Closing the lid of a small centrifuge must start its motor; lifting the lid's edge 5 mm must already have cut it off. Design the piece between lid and microswitch, 20,000 a year.

Distances run forward from a line through two fixing posts; depths run down from the posts' shoulders.

- Posts: 4.9 mm across, with 1 mm conical ends tapering to 3.9 mm, drilled for 2.2 mm screws. They stand 3 mm inboard and 13 mm outboard of the working centreline.
- Lid rim: crosses the centreline at 56 to 58 mm, slanting 22° (inboard side further forward), and descends to depth 3.5 mm.
- Wall window there: 6.8 mm wide, its top 0.1 mm above the shoulders; this is the rest stop.
- Switch plunger: at 39.3 mm, tip at depth 5.1 mm. It trips after 0.5 mm and may go 1 mm. The switch's case top lies at depth 6.7 mm.
- Return spring: at 47 mm, 3.7 mm inside, standing on a board at depth 16.9 mm.
- 30,000 closings, 4 to 40 °C, some ethanol.

One acetal moulding serves as arm, hinge and overtravel spring. Acetal stands repeated bending and ethanol. The gate is in the thick arm, so the melt runs along the hinge.

The hinge is a leaf 0.8 mm thick, 8 mm long and 14 mm wide. The lid turns the arm about 4.3°, which strains the leaf by 0.4 × 0.075 / 8 = 0.4%.

At the plunger, 30 mm from the leaf's middle, that turn gives 30 × 0.075 = 2.3 mm, but the plunger may go only 1 mm. So a U-shaped slot frees a presser 4.6 mm wide in the 3 mm thick arm. Its toe lands on the switch's case before the plunger is 0.9 mm in, and the presser and arm bend for the rest.

Conical cups centre on the posts. Plain 2.5 mm holes on 2.2 mm screws would let the nose wander 0.3 / 16 × 57 = 1.1 mm; the window allows 0.4 mm a side.

A 3.78 mm peg grips the spring's end coil, so it stays on while the board is fitted.

CAD program (CadQuery, mm):

```python
"""Switch lever. An arm on a leaf hinge.

x = 0 is the working centreline, +x inboard. Forward is -y, and the line through the posts lies at y = -31.
z = 0 is the posts' shoulders; depths run to -z.
"""

from math import radians, tan
import cadquery as cq

LEVER_X, LEVER_W, LEVER_Z, NOSE_Y, NOSE_SLANT = -26.5, 6, 43, -88.3, tan(radians(22))
FLEX_Y, FLEX_L, FLEX_T, ARM_W, ARM_T, CUP_H = -40, 8, 0.8, 14, 3, 1
PRESSER_W, PRESSER_Y, PRESSER_SLOT = 4.6, -49, 1.2
LEVER_SCREWS, LEVER_POST_D = [(x, -31) for x in (-23.5, -39.5)], 4.9
BOARD_Z, BOARD_T = 24.5, 1.6
BOARD_TOP = BOARD_Z + BOARD_T
SWITCH_Y = -70.3
SWITCH_H = 10.2
PLUNGER_H = 1.6
PLUNGER_GAP = 0.2
PLUNGER_PUSH = 0.9
SPRING_Y = -78
SPRING_D = 4.5
SPRING_WIRE = 0.4


def across(points, width, x=0):
    """A (y, z) outline drawn out along x."""
    return cq.Workplane("YZ").workplane(offset=x - width / 2).polyline(points).close().extrude(width)


def turned(points):
    """An (r, z) outline revolved about z."""
    return cq.Workplane("XZ").polyline(points).close().revolve(360, (0, 0), (0, 1))


def nose_outline(gap, end):
    """The switch lever's plan; its nose follows the wall."""
    w = LEVER_W / 2 + gap
    return [(-w, NOSE_Y - gap + w * NOSE_SLANT), (w, NOSE_Y - gap - w * NOSE_SLANT), (w, end), (-w, end)]


def cone_seat(z, depth):
    """The end of a lever post, and its cup in the lever."""
    r = LEVER_POST_D / 2
    return turned([(0, z), (r, z), (r - depth / 2, z - depth), (0, z - depth)])


y0, y1, pad_y, w = FLEX_Y - FLEX_L / 2, FLEX_Y + FLEX_L / 2, LEVER_SCREWS[0][1], ARM_W / 2
tip, face = SWITCH_Y - 2.9, BOARD_TOP + SWITCH_H + PLUNGER_H + PLUNGER_GAP - LEVER_Z
screws = [(x - LEVER_X, y) for x, y in LEVER_SCREWS]

outline = [*nose_outline(0, SPRING_Y - 1.5)[:3], (w, tip - 2), (w, pad_y + 4), (screws[1][0] - 4, pad_y + 4), (screws[1][0] - 4, pad_y - 4),
           (-w, pad_y - 4), (-w, tip - 2), (-LEVER_W / 2, SPRING_Y - 1.5)]
plan = cq.Sketch().polygon(outline + outline[:1]).vertices().fillet(0.8)
lever = cq.Workplane("XY").placeSketch(plan).extrude(-ARM_T, taper=1)

# the slot around the presser widens downwards
flare = ARM_T * tan(radians(0.6))
slot_l = PRESSER_Y - tip + PRESSER_SLOT
slot = (
    cq.Workplane("XY", origin=(0, PRESSER_Y - slot_l / 2, -ARM_T))
    .rect(PRESSER_W + 2 * PRESSER_SLOT + 2 * flare, slot_l + 2 * flare)
    .extrude(ARM_T, taper=0.6)
)
presser_l = PRESSER_Y + 1 - tip
presser = (
    cq.Workplane("XY", origin=(0, tip + presser_l / 2, 0))
    .rect(PRESSER_W, presser_l)
    .extrude(-ARM_T, taper=0.6)
)
lever = lever.cut(slot.cut(presser))

lever = lever.cut(across([(-95, -1.8), (-84, -1.8), (-81, -ARM_T), (y0 - 1, -ARM_T), (y0, -FLEX_T), (y1, -FLEX_T), (y1 + 0.8, -ARM_T),
                          (y1 + 0.8, -4), (-95, -4)], 30))

for length, z in ((4.6, face), (1.2, face - PLUNGER_H + PLUNGER_PUSH)):  # pad and toe
    lever = lever.union(
        cq.Workplane("XY", origin=(0, tip + 0.1 + length / 2, -ARM_T))
        .rect(2.8, length)
        .extrude(z + ARM_T, taper=1)
    )

# the peg grips the spring's end coil and holds it straight while the board is fitted
grip = SPRING_D / 2 - SPRING_WIRE + 0.04
peg = turned([(0, 0), (0, -6), (1.2, -6), (grip - 0.25, -1.6), (grip - 0.01, -1), (grip, 0)])
lever = lever.union(peg.translate((0, SPRING_Y, -ARM_T)))

lever = lever.cut(cq.Workplane("XY").pushPoints(screws).circle(1.25).extrude(-ARM_T))
for x, y in screws:
    lever = lever.cut(cone_seat(0, CUP_H + 0.2).translate((x, y, 0)))  # the cups centre on the posts and aim the nose at its window

result = lever
```
